On a weight bench, the hinge of the backrest stands above a sliding steel carriage. This part holds the hinge tube up.

Datum: the carriage's flat top face, directly under the hinge axis.

1. The hinge tube is 22 mm in diameter and 102 mm long. It lies crosswise, 82 mm above the face.
2. Two 3 mm steel side plates stand on the face, 50 mm apart inside. They reach 78 mm forward of the datum and 63 mm up, and their front edges fall at 45 degrees. The part fits between them and is joined to them.
3. The backrest pushes the hinge forward, parallel to the face, with up to 4.8 kN.
4. The space ahead of the hinge, between the plates, is free.
5. The part must be joined permanently to tube, plates and carriage.
6. 20,000 are needed a year, for indoor use.

A forward push of 4.8 kN at 82 mm height makes this a short, stubby lever. I use 50 x 25 x 1.5 box tube in mild steel: it fills the gap between the plates and welds to everything around it.

From the hinge it runs down and forward at 45 degrees, along the plates' front edges. The mitred foot is then 35 mm long in the direction of the push, where an upright tube would have 25 mm.

The plates take most of the bending. Only the last 27 mm below the hinge axis stands clear of them. There the crosswise part of the push is 3.4 kN, which makes 92 N m and about 50 MPa.

The upper end is coped to 22 mm, so the hinge tube lies in a saddle with a weld on both sides. Both ends are cut from straight stock, and the part is powder coated with its carriage.

The model, in CadQuery:

```python
"""Strut, drawn lying along x.

The origin is on the hinge axis, 82 mm above the carriage's top face.
In place, x runs forward and down at 45 degrees to that face.
"""

from math import radians, sin
import cadquery as cq

tube_r = 3  # least corner radius of welded box tube
slider_box = (60, 60, 3)
link_box = (50, 25, 1.5)
pivot_pipe = (22, 3.5)
pivot_at, strut_slope = (-126, 112), 45  # on the slider
link_short = 3
strut_len = (pivot_at[1] - slider_box[1] / 2) / sin(radians(strut_slope))


def corner_r(wall):
    return max(tube_r, 1.5 * wall)


def tube(size, start, end):
    """A length of box tube along x."""
    w, h, wall = size
    section = cq.Workplane("YZ", origin=(start, 0, 0))
    outer = section.rect(w, h).extrude(end - start).edges("|X").fillet(corner_r(wall))
    inner = (
        section.rect(w - 2 * wall, h - 2 * wall)
        .extrude(end - start)
        .edges("|X")
        .fillet(corner_r(wall) - wall)
    )
    return outer.cut(inner)


# notch for the pivot pipe
cope = cq.Workplane("XZ").circle(pivot_pipe[0] / 2).extrude(100, both=True)

# waste beyond the sloping end
mitre = (
    cq.Workplane("XY", origin=(strut_len, 0, 0))
    .transformed(rotate=(0, -strut_slope, 0))
    .rect(100, 100)
    .extrude(-100)
)

result = tube(link_box, link_short, strut_len + 20).cut(cope).cut(mitre)
```
